An SFP+ plug's base casting needs a lid that closes it against dust and radio noise, clamps its circuit board and draws heat from its chip. In mm from the plug's stop (x = 0, forward) and underside (z = 0), the lid meets the base at z = 5 and a nose roof at z = 7 from x = 39.5; the body is 13.55 wide with its top at 8.55, and a head from x = −10 to 0 rises to 9.2 under a slid-on sleeve. M1.6×6 screws enter the base at x = −3.8, y = ±4.7; the base's room is 11.9 wide, the board's top lies at 3.25, and a 4×4 chip at x = 21.5, topped at 4.15, sheds 0.35 W through a soft 2 mm pad of 3 W/m K. Half of a 5 square anchor flange (x = −6.6 to −5.2) and of a 6.4 boot lip (x = −9.1 to −8) sit in it, under a 90 N cord pull. The sleeve's side lances bend 0.45 in at x = −7.8, z = 7.2; a spring collar wraps a neck 13.15 wide from x = 0 to 8, topped at 8.35; a ferrule clip inside rises to 7.4; a 25×10 label lies on top at x = 22.5, and the host's connector has the room forward of x = 37.1; 200,000 a year.

Zinc die casting, nickel plated, gives shielding, a heat path and thin walls in one piece, with every recess open along the pull.

Two screws at the rear cannot hold the front down, so an 8 mm wide tongue reaches 1 mm under the nose's roof. Its sloped top wedges the lid onto the seam. The screw heads sit at z = 7.6 and end 0.3 mm below the head's top, clear of the sleeve.

Rails 11.75 mm wide drop into the 11.9 mm room and lap the seam by 1.6 mm along the board. They stop 0.15 mm above it. Four tapered ribs bridge that gap and are crushed by 0.14 mm on a board of just 1 mm, which clamps it. FR4 of that thickness varies by about 0.1 mm either way: with ribs made for a crush of only 0.04 mm, a 0.9 mm board would lie 0.06 mm clear of them, held down by the pad alone. So the ribs reach 0.1 mm lower, to z = 3.11, with sides at 30° to the pull, since at 45° they would run to a point before that; they end in a flat 0.17 mm wide. The thinnest board still crushes them by 0.04 mm, and the thickest, which crushes them by 0.24 mm, stays 0.05 mm clear of the rails.

A boss presses on the pad at z = 5.8, squeezing it to 1.65 mm. At 3 W/m K that is about 34 K/W, or 12 K for the chip. The boss's rim, 0.6 mm deep, keeps the pad in place.

The model, in CadQuery:

```python
"""Cover."""

from math import radians, tan
import cadquery as cq

BODY_W, BODY_H, BODY_L, EDGE_R = 13.55, 8.55, 47.5, 0.2
OPEN_X = 37.1
HEAD_L, HEAD_Z0, HEAD_Z1, HEAD_R = 10, -0.8, 9.2, 0.8  # corners as round as the sleeve's spring strip bends
LEAD_L, LEAD_H = 0.4, 0.25  # lead-ins for the sleeve
NECK_L, NECK_STEP, NECK_R = 8, 0.2, 0.75
NECK_W = BODY_W - 2 * NECK_STEP
NOSE_X, NOSE_BEVEL_L, NOSE_BEVEL_H, ROOF_Z = 39.5, 3.5, 0.9, 7
SEAM = 5  # also the height of the cord and the fibres
DRAFT, CORE_DRAFT, PLAY, FIT = 1, 2, 0.05, 0.1
LABEL_X = 22.5
LABEL_L = 25
LABEL_W = 10
LABEL_R = 0.8
LABEL_SINK = 0.15
LABEL_RIM = 0.4
ROOM_X, ROOM_W, ROOM_Z, LEDGE_W, WALL, INNER_R = -1.5, 11.9, 3.3, 10.3, 0.85, 0.4
FIBRE_WAY_W, FIBRE_WAY_H, TRACE_GAP = 3.6, 3, 0.35
HOOK_L, HOOK_ROOT, HOOK_W, HOOK_T = 1, 2, 8, 0.7
CRUSH_X, CRUSH_L, CRUSH = [12, 34], 0.5, 0.04
SCREW_X = -3.8
SCREW_Y = 4.7
SCREW_Z = 7.6
SCREW_D = 1.6
SEAT_D = 3.5
SLEEVE_T = 0.2
LANCE_X = -7.8
LANCE_Z = 7.2
LANCE_L = 1.8
LANCE_W = 1
LANCE_SLOT = 0.3
LANCE_IN = 0.45
BOARD_Z = 2.25
BOARD_T = 1
BOARD_VARY = 0.1  # FR4's thickness, either way; the thinnest board still crushes the ribs by CRUSH
TONGUE_W = 9.2
BOARD_TOP = BOARD_Z + BOARD_T
BOARD_X0 = 9.5
TONGUE_X = 36
CHIP_X, CHIP_W, CHIP_H = 21.5, 4, 0.9
PAD_T, PAD_R, PAD_SQUEEZE, PAD_RIM = 2, 0.5, 0.35, 0.6
LIP_X, LIP_D, BOOT_NECK_D = -9.1, 6.4, 5.6
FLANGE_X0, FLANGE_X1, FLANGE_W, ANCHOR_NECK_D = -6.6, -5.2, 5, 4
STEM_X1 = -8


def drafted(x0, x1, width, z0, z1, angle=CORE_DRAFT, y=0, r=0, end_r=0):
    """A boss or pocket that has its full size at z0 and narrows toward z1."""
    up = z1 > z0
    section = cq.Sketch().rect(x1 - x0, width)
    if r:
        section = section.vertices().fillet(r).reset()
    plane = cq.Plane(origin=((x0 + x1) / 2, y, z0), xDir=(1, 0, 0), normal=(0, 0, 1 if up else -1))
    block = cq.Workplane(plane).placeSketch(section).extrude(abs(z1 - z0), taper=angle)
    if end_r:
        block = block.faces(">Z" if up else "<Z").edges().fillet(end_r)
    return block


def turned(profile, z=SEAM):
    """A solid about the cord's axis, from points (x, diameter)."""
    points = [(profile[0][0], 0), *[(x, d / 2) for x, d in profile], (profile[-1][0], 0)]
    return cq.Workplane("XY", origin=(0, 0, z)).polyline(points).close().revolve(360, (0, 0, 0), (1, 0, 0))


def lean(z):
    """How far a drafted face has drawn in at the height z."""
    return abs(z - SEAM) * tan(radians(DRAFT))


def shell():
    """Base and cover as one: head, neck and body, and the seats that they share."""
    form = cq.Workplane()
    for x0, x1, width, z0, z1, r in ((-HEAD_L, 0, BODY_W, HEAD_Z0, HEAD_Z1, HEAD_R), (0, NECK_L, NECK_W, NECK_STEP, BODY_H - NECK_STEP, NECK_R),
                                     (NECK_L, BODY_L, BODY_W, 0, BODY_H, EDGE_R)):
        half = [(width / 2 - lean(z), z) for z in (z0, SEAM, z1)]
        points = [*half, *[(-y, z) for y, z in reversed(half)], half[0]]
        section = cq.Sketch().polygon(points).vertices(">Y or <Y").fillet(r).reset()
        form = form.union(cq.Workplane("YZ", origin=(x0, 0, 0)).placeSketch(section).extrude(x1 - x0))
    # Draft on both ends, and the lead-ins of head and nose
    bevel_x, low, high = BODY_L - NOSE_BEVEL_L, NOSE_BEVEL_H, BODY_H - NOSE_BEVEL_H
    outline = [(-HEAD_L, SEAM), (lean(HEAD_Z0) - HEAD_L, HEAD_Z0), (-LEAD_L, HEAD_Z0), (LEAD_L, HEAD_Z0 + 2 * LEAD_H), (bevel_x, HEAD_Z0), (bevel_x, 0),
               (BODY_L - lean(low), low), (BODY_L, SEAM), (BODY_L - lean(high), high),
               (bevel_x, BODY_H), (bevel_x, HEAD_Z1), (LEAD_L, HEAD_Z1 - 2 * LEAD_H), (-LEAD_L, HEAD_Z1), (lean(HEAD_Z1) - HEAD_L, HEAD_Z1)]
    form = form.intersect(cq.Workplane("XZ").polyline(outline).close().extrude(BODY_W, both=True))
    for z, sunk in ((0, LABEL_SINK), (BODY_H, BODY_H - LABEL_SINK)):
        form = form.cut(drafted(LABEL_X - LABEL_L / 2 - LABEL_RIM, LABEL_X + LABEL_L / 2 + LABEL_RIM, LABEL_W + 2 * LABEL_RIM, z, sunk, 20, r=LABEL_R + LABEL_RIM))
    # Seats of boot and anchor, and the way for the fibres
    lip, neck = LIP_D + 2 * PLAY, ANCHOR_NECK_D + 2 * FIT
    form = form.cut(turned([(-HEAD_L - 1, BOOT_NECK_D), (LIP_X - 2 * PLAY, BOOT_NECK_D), (LIP_X - PLAY, lip), (STEM_X1 + PLAY, lip), (STEM_X1 + 3 * PLAY, neck), (FLANGE_X0 + 0.5, neck)]))
    for way in (-1, 1):
        form = form.cut(drafted(FLANGE_X0 - FIT, FLANGE_X1 + FIT, FLANGE_W + 2 * FIT, SEAM, SEAM + way * (FLANGE_W / 2 + FIT)))
        form = form.cut(drafted(FLANGE_X1 - 0.5, ROOM_X + 0.5, FIBRE_WAY_W, SEAM, SEAM + way * FIBRE_WAY_H / 2))
    return form


front, rail_z, ceiling, pad_z = NOSE_X - FIT, BOARD_TOP + FIT + PLAY, BODY_H - WALL, BOARD_TOP + CHIP_H + PAD_T - PAD_SQUEEZE
upper = (
    cq.Workplane("XZ")
    .polyline([(-HEAD_L - 1, SEAM), (front, SEAM), (front - lean(HEAD_Z1 + 1), HEAD_Z1 + 1), (-HEAD_L - 1, HEAD_Z1 + 1)])
    .close()
    .extrude(BODY_W, both=True)
)
cover = shell().intersect(upper)
# Rails that lap the seam, joined by a baffle; the screws crush their ribs on the board's edges
cover = cover.union(drafted(ROOM_X + 1, OPEN_X, ROOM_W - 3 * PLAY, SEAM, rail_z, r=INNER_R))
cover = cover.cut(drafted(ROOM_X, OPEN_X - WALL, LEDGE_W, rail_z, ceiling, r=0.7, end_r=INNER_R))
cover = cover.cut(drafted(TONGUE_X - 1, OPEN_X + 1, TONGUE_W, rail_z, rail_z + TRACE_GAP))
for x in CRUSH_X:
    for way in (-1, 1):
        cover = cover.union(drafted(x - CRUSH_L / 2, x + CRUSH_L / 2, CRUSH_L, rail_z, BOARD_TOP - BOARD_VARY - CRUSH, 30, y=way * (LEDGE_W + ROOM_W - 3 * PLAY) / 4))
# Behind the board the rails end above the rounded corners of the base's floor
cover = cover.cut(drafted(ROOM_X, BOARD_X0, BODY_W, rail_z, ROOM_Z + INNER_R))
# The boss that presses the thermal pad, with a rim round it
seat, boss = CHIP_W / 2 + 0.2, CHIP_W / 2 + 1
cover = cover.union(drafted(CHIP_X - boss, CHIP_X + boss, 2 * boss, ceiling, pad_z - PAD_RIM, r=2 * PAD_R))
boss_foot = cq.selectors.BoxSelector(
    (CHIP_X - boss - PLAY, -boss - PLAY, ceiling - PLAY),
    (CHIP_X + boss + PLAY, boss + PLAY, ceiling + PLAY),
)
cover = cover.edges(boss_foot).fillet(INNER_R)
cover = cover.cut(drafted(CHIP_X - seat, CHIP_X + seat, 2 * seat, pad_z - PAD_RIM, pad_z, 5, r=PAD_R, end_r=0.3))
# Room for the host's connector, and the tongue whose slope draws the cover down under the nose's roof
cover = cover.cut(drafted(OPEN_X, NOSE_X + 1, ROOM_W, SEAM, ROOF_Z))
cover = cover.union(drafted(NOSE_X - HOOK_ROOT, NOSE_X + HOOK_L, HOOK_W, ROOF_Z, ROOF_Z - FIT - HOOK_T, 10, r=0.5))
slope = (
    cq.Workplane("XZ")
    .polyline([(NOSE_X + HOOK_L / 3, ROOF_Z), (NOSE_X + HOOK_L + FIT, ROOF_Z - 2 * FIT), (NOSE_X + HOOK_L + FIT, ROOF_Z)])
    .close()
    .extrude(HOOK_W, both=True)
)
cover = cover.cut(slope)
# Screw seats and lance pockets, open to the sides under the sleeve
for way in (-1, 1):
    cover = cover.cut(drafted(SCREW_X - SEAT_D / 2, SCREW_X + SEAT_D / 2, 2 * SEAT_D, HEAD_Z1, SCREW_Z, y=way * (SCREW_Y + SEAT_D / 2), r=SEAT_D / 2 - PLAY))
    cover = cover.cut(drafted(LANCE_X - LANCE_L / 2 - LANCE_SLOT, LANCE_X + LANCE_L / 2 + FIT, 2 * (LANCE_IN + SLEEVE_T), HEAD_Z1, LANCE_Z - LANCE_W / 2 - LANCE_SLOT, y=way * BODY_W / 2))
screw_holes = (
    cq.Workplane("XY", origin=(0, 0, SEAM))
    .pushPoints([(SCREW_X, -SCREW_Y), (SCREW_X, SCREW_Y)])
    .circle(SCREW_D / 2 + 0.2)
    .extrude(SCREW_Z - SEAM, taper=CORE_DRAFT)
)
cover = cover.cut(screw_holes)

result = cover
```
